Drips from a tipped dish must be kept off the wiring in a microscope stage's middle plate, under a removable lid, 200 a year, at 5 to 40 °C and wiped with alcohol. With x = 0 at the foot of a step, y = 0 at the rear end of a coil frame and z = 0 on the lower face, the plate has a lip 8.5 mm high from x = −18.5 to 0 and a wing from 0 to 51, both ending at y = 67.5; the wiring lies open from x = −15.5 to 51 and back to y = 59, with solid wing at x 35 to 51, y 14.5 to 34, and at x 0 to 31 behind y = 54. Another plate slides overhead along y at up to 300 mm/s, its underside at z = 9.5 as far as x = 3 and at 3.5 beyond, with strong magnets down to z = 1.5 between x = 9 and 44.

The lid has to follow an 8.5 mm step and stay thin, since only 1 mm is free above the lip and 1.5 mm under the magnets. Sheet of 0.38 mm leaves 0.62 and 1.12 mm. It is stainless 304: ordinary steel would be pulled up by the magnets, and aluminium, which conducts over ten times better, would drag more on them as they pass.

The blank is laser cut and bent twice into a Z, 62 mm long in y. Its upright stands 0.5 mm off the step, so the 0.5 mm inside radius does not ride on the lip's edge and the upper flange lies flat. The lid reaches 2 mm past the opening on the left and 3.5 mm at the rear.

No screw head fits above the lip, so both 2.4 mm holes for M2 screws are in the lower flange. At x = 6 and 47 they meet solid wing, and 3.8 mm heads pass 1.1 mm beside the magnets.

The part in OpenSCAD (millimetres):

```openscad
// Wing lid. Shuts the wire room; stainless, so that the passing magnets hardly drag on it.
// Drawn in the stage's coordinates: the brief's x = 0, y = 0, z = 0 lies at [173, 61.5, 42] here.

$fn = 96;

WING_Z = 42;
LIP_Z = 50.5;
LID = [155.5, 223, 62, 124];  // left, right, front, rear
LID_STEP = 173;
LID_T = 0.38;
LID_R = 0.5;
LID_SCREWS = [[179, 120], [220, 84]];
eps = 0.01;

left = LID[0];
right = LID[1];
front = LID[2];
rear = LID[3];
web = LID_STEP + LID_R;

// centres of the two bends, each shared by its inner and outer radius
upper_bend = [web - LID_R, LIP_Z - LID_R];
lower_bend = [web + LID_T + LID_R, WING_Z + LID_T + LID_R];

function arc(centre, r, from, to, steps = $fn / 4) =
    [for (i = [0:steps])
        let (a = from + (to - from) * i / steps)
        centre + r * [cos(a), sin(a)]];

under = concat(
    [[left, LIP_Z]],
    arc(upper_bend, LID_R, 90, 0),
    arc(lower_bend, LID_R + LID_T, 180, 270),
    [[right, WING_Z]]
);
over = concat(
    [[right, WING_Z + LID_T]],
    arc(lower_bend, LID_R, 270, 180),
    arc(upper_bend, LID_R + LID_T, 0, 90),
    [[left, LIP_Z + LID_T]]
);

module lid() {
    difference() {
        translate([0, rear, 0])
            rotate([90, 0, 0])
                linear_extrude(rear - front)
                    polygon(concat(under, over));
        for (p = LID_SCREWS)
            translate([p[0], p[1], WING_Z - eps])
                cylinder(r = 1.2, h = LID_T + 2 * eps);
    }
}

lid();
```
